When a cleaning robot parks on its dock, a small sprung tip presses up against this part and charges the battery with 10 A at 29 V. The part sits in the floor of a plastic cup; take the floor's underside as datum, 26 mm above the ground. The floor is 3 mm thick, 34 mm across below, and has a 6.4 mm hole. Inside, 29 mm is free across and 70 mm upward. The lead ends in a ring terminal for an M6 stud, 1 mm thick, and the current must not depend on pressure through plastic, which creeps. Parking can be 9 mm off in any direction. Sills of 15 mm pass below, so it may hang down 5 mm at most. The face gets wet and is rubbed at each docking. Each robot has two, so 4,000 a year.

A round head on a threaded stud is a plain lathe job, and free-cutting brass carries the current well. Nickel plating keeps the wet, rubbed face from tarnishing.

The head is 25 mm across with a flat of 22 mm, so a tip that lands 9 mm off centre still touches flat metal. A 1.5 mm chamfer lets a tip slide on from the side. The head is 3 mm thick, which leaves 23 mm to the ground.

The M6 stud is 21 mm long. That is enough for the 3 mm floor, a washer and a first nut, then the terminal, a lock washer and a second nut: 17.6 mm in all. The terminal is jammed between the two nuts, metal on metal, so creep of the plastic can't loosen it.

Under the head a relief of 4.6 mm diameter gives the thread a clean end. With 16.6 mm² there, 10 A is only 0.6 A/mm².

The part in build123d (millimetres):

```python
"""Charge contact. Its first nut holds it in the plastic. The lead's lug is jammed between that nut and a second one, with a spring washer, so the current passes through metal alone."""

from build123d import *

def turned(points):
    """The solid of an (r, z) outline turned about z."""
    return Solid.revolve(Face(Wire.make_polygon([(r, 0, z) for r, z in points])), 360, Axis.Z)


CONTACT_STUD = 21
CONTACT_OUTLINE = [(11, -3), (12.5, -1.5), (12.5, 0), (2.3, 0), (2.3, 2), (3, 2), (3, CONTACT_STUD - 0.7), (2.3, CONTACT_STUD)]

with BuildPart() as contact:
    add(turned([(0, -3), *CONTACT_OUTLINE, (0, CONTACT_STUD)]))

result = contact.part
```
